- Covers the charging socket, card slot and switch in the back of a child's robot. It must stay attached when open.
- Datum: centre of the recess floor, outward positive.
- Recess: 46 × 16 at its mouth, corner radius 4, walls closing by 0.6° toward the floor. The body's curved skin lies 6 above the floor in the middle and 3 at the ends.
- A card and a switch lever stand up to 1.6 above the floor. A circuit board's edge, 16 wide, stands 0.8 above it near the middle, 1.4 from the recess's lower wall.
- Floor 2 thick, with a 2.6 hole 18.5 to one side and 3.5 up. At least 15 is free behind it.
- Opened by a child's fingertip, then swung aside to clear a plug.
- Indoor dust; no sealing against water.
- 20,000 a year.

The cap has to hold without a latch and give way to a child, so it is a soft TPE moulding held by its own squeeze. Its skirt is 46.4 × 16.4 mm at the floor, 0.2 to 0.3 mm oversize on each side, with walls about 1.5 mm thick.

It is hollow, which leaves room for the card and the lever. The skirt's lower wall is pinched by 0.1 mm between the recess and the board's edge, which soft TPE takes. The top follows the body's curve and stands 0.2 mm proud. A tab 12 mm wide gives the fingertip an edge.

The tether is a polypropylene pin, 2.4 mm thick, through the 2.6 mm hole. A stem and barb of the cap's own TPE wouldn't keep it attached: a 3.4 mm barb overlaps the hole by only 0.4 mm all round, and soft TPE with a shear modulus of 1 MPa is drawn through by about 3 N before friction, less than a child's tug. A small child could choke on the loose cap. A bigger barb isn't enough: at 4.5 mm the same sum gives about 18 N, and a soft stem 2.4 mm thick tears at about 27 N if the TPE bears 6 MPa. EN 71-1 pulls a part of this size on a small child's toy with 90 N.

The pin bears about 136 N at 30 MPa. A disc on its outer end, 6 mm across, is moulded into a solid boss of the cap, 9 mm across, which passes 1 mm above the switch's lever. Between the disc's rim and the floor lies 2 mm of TPE; 90 N shears that TPE at 2.4 MPa. The disc is 1 mm thick at its rim and 2 mm at the pin, where 90 N spread over it bends it at about 18 MPa; at 1 mm throughout it would be bent at about 74 MPa and fold. The TPE must be a grade that bonds to polypropylene: without a bond it stretches over the disc and comes off at roughly 20 N.

The pin goes through the hole from outside, and its inner end is melted into a head 4.5 mm across and 1.5 mm thick before the robot's back is closed. The head takes up 5.3 mm of the straight pin, and is formed against a fork 10 mm thick, laid round the pin behind the floor. The first caps must pass the 90 N pull, which also tries the bond. The head sits 10 mm behind the floor, so the cap pulls out that far and then turns aside on its pin.

The mould parts at the skirt's edge. It needs no slide, as the pin is still straight when it is laid in the mould, before the TPE is injected.

The model, in CadQuery:

```python
"""Port cap, where it sits in the robot: Z up from the desk, Y backward (outward) from the body's axis.

The brief's datum, the centre of the recess floor, lies at (0, 66.5, 44.5).
"""

import math
import cadquery as cq

PLATE = 2
DRAFT = 0.6
BELL = [(73.1, 10), (76.5, 21), (80.2, 40), (81, 59), (78, 83), (70.5, 104), (64, 115), (56, 125), (48, 132.8), (40, 138.5), (31, 143)]  # half width, height
BELL_DEPTH = 0.9  # depth over width
PORT_W, PORT_H, PORT_R, PORT_Z, PORT_FLOOR, CAP_TIGHT = 46, 16, 4, 44.5, 66.5, 0.4
TETHER_AT = (18.5, PORT_Z + 3.5)
TETHER_D = 2.4
PIN_HEAD = (4.5, 1.5)  # diameter and thickness; melted on behind the floor
PIN_DISC = (6, 1, 2)  # diameter, thickness at the rim, and how far the rim lies above the floor
PIN_BOSS = 9  # solid TPE round the disc, of a grade that bonds to polypropylene
CAP_PULL = 10
SLOPE = math.tan(math.radians(DRAFT))


def turned(profile):
    """Revolves a profile of (radius, y) about the tether's axis."""
    x, z = TETHER_AT
    return cq.Workplane("XY").polyline(profile).close().revolve(360, (0, 0), (0, 1)).translate((x, 0, z))


def raised(w, h, r, z, root, tip):
    """Extrudes a rounded rectangle outward from y = root to tip, narrowing by the draft."""
    shape = cq.Sketch().rect(h, w).vertices().fillet(r)
    return cq.Workplane("ZX", origin=(0, root, z)).placeSketch(shape).extrude(tip - root, taper=DRAFT)


def bell(inset):
    """The body, so far under its skin. Its back is lifted by the draft of the floor."""
    skin = cq.Edge.makeSpline([cq.Vector(x, z, 0) for x, z in BELL])
    points = []
    for k in range(15):
        p, t = skin.positionAt(k / 14), skin.tangentAt(k / 14)
        points.append((p.x - t.y * inset, p.y + t.x * inset))
    body = (
        cq.Workplane("XZ")
        .spline(points)
        .lineTo(0, points[-1][1])
        .lineTo(0, points[0][1])
        .close()
        .revolve(360, (0, 0), (0, 1))
    )
    matrix = cq.Matrix([[1, 0, 0, 0], [0, BELL_DEPTH, 0, 0], [0, BELL_DEPTH * SLOPE, 1, 0], [0, 0, 0, 1]])
    return cq.Workplane(obj=body.val().transformGeometry(matrix))


head, disc, stem = PORT_FLOOR - PLATE - CAP_PULL, PORT_FLOOR + PIN_DISC[2], TETHER_D / 2

# leaves the boss round the pin's disc
boss = turned([(0, 65), (PIN_BOSS / 2, 65), (PIN_BOSS / 2 + 10 * SLOPE, 75), (0, 75)])
hollow = (
    raised(PORT_W - 2.6, PORT_H - 2.6, PORT_R - 1.3, PORT_Z, PORT_FLOOR - 1, 75)
    .intersect(bell(1.3))
    .cut(boss)
)

tab = raised(12, 1.6, 0.7, PORT_Z - 5, 71.5, 74)  # finger tab

# The tether: a polypropylene pin, fused here with the TPE that is moulded round its disc. The disc is 1 thicker at the pin, so that it doesn't fold.
pin = turned([
    (0, disc + PIN_DISC[1]), (PIN_DISC[0] / 2, disc + PIN_DISC[1]), (PIN_DISC[0] / 2, disc), (stem, disc - 1),
    (stem, head), (PIN_HEAD[0] / 2, head), (PIN_HEAD[0] / 2, head - PIN_HEAD[1]), (0, head - PIN_HEAD[1]),
])

plug = (
    raised(PORT_W + CAP_TIGHT, PORT_H + CAP_TIGHT, PORT_R, PORT_Z, PORT_FLOOR, 75)
    .intersect(bell(-0.2))
    .cut(hollow)
    .union(tab)
    .union(pin)
)

result = plug
```
